On the output shaft of a gear motor, a pressed-on gear wheel must be held against its shoulder by the inner ring of a ball bearing, and this part fills the 20 mm between them. The shaft is 40.01 mm there; the wheel's end face has a 42 mm bore with a 12 mm keyway and is 58 mm across, and the bearing is a 6008 whose inner ring is about 49 mm across. It turns in oil with the shaft, passes up to 1.0 kN of gear thrust, and is needed 20,000 times a year.

A plain ring does this. The bore is 40.2 mm, so it slides over the 40.01 mm seat by hand and needs no fit of its own. The outside is 48 mm: wide enough to overlap the wheel's 42 mm bore by 3 mm all round except at the keyway, yet within the bearing's 49 mm inner ring, so it can't rub the parts that stand still.

The contact with the wheel is about π/4 x (48² - 42²) = 424 mm², less the keyway. 1.0 kN is then about 2.6 MPa, so ordinary S355 serves without hardening.

What matters is that the ends are parallel, since a tilted face would cock the bearing ring. The ring is turned from tube, parted off at 20 mm plus stock, and both ends are ground.

CAD program (build123d, mm):

```python
"""Spacer."""

from build123d import *

BEARING_IN, COLLAR_D, MESH_Z = 30, 48, 7
HUB_L = 34
SPACER_BORE, SPACER_L = 40.2, BEARING_IN + MESH_Z - HUB_L / 2
CUT = Mode.SUBTRACT


def level(z):
    return Plane.XY.offset(z)


def tapered(sketch, z0, z1, angle=0, mode=Mode.ADD, plane=Plane.XY, round_off=0):
    """Extrudes a sketch from z0 to z1; it narrows by the draft angle on the way."""
    bodies = []
    for face in sketch.faces():
        with BuildPart() as body:
            extrude(level(z0) * face, z1 - z0, dir=(0, 0, 1))
            if angle:
                draft(body.faces().filter_by(Plane.XY, reverse=True), Plane((0, 0, z0), z_dir=(0, 0, z1 - z0)), angle)
            if round_off:
                fillet(body.edges().group_by(Axis.Z)[-(z1 > z0)], round_off)
        bodies.append(plane * body.part)
    add(bodies, mode=mode)


def disc(d, z0, z1, at=((0, 0),), angle=0, mode=Mode.ADD, plane=Plane.XY):
    """Round bosses or holes from z0 to z1."""
    with BuildSketch() as section:
        with Locations(*at):
            Circle(d / 2)
    tapered(section.sketch, z0, z1, angle, mode, plane)


bore = SPACER_BORE
outside = COLLAR_D
width = SPACER_L
edge = 0

with BuildPart() as ring:
    disc(outside, 0, width)
    disc(bore, 0, width, mode=CUT)
    if edge:
        chamfer(ring.edges().filter_by(GeomType.CIRCLE), edge)

result = ring.part
```
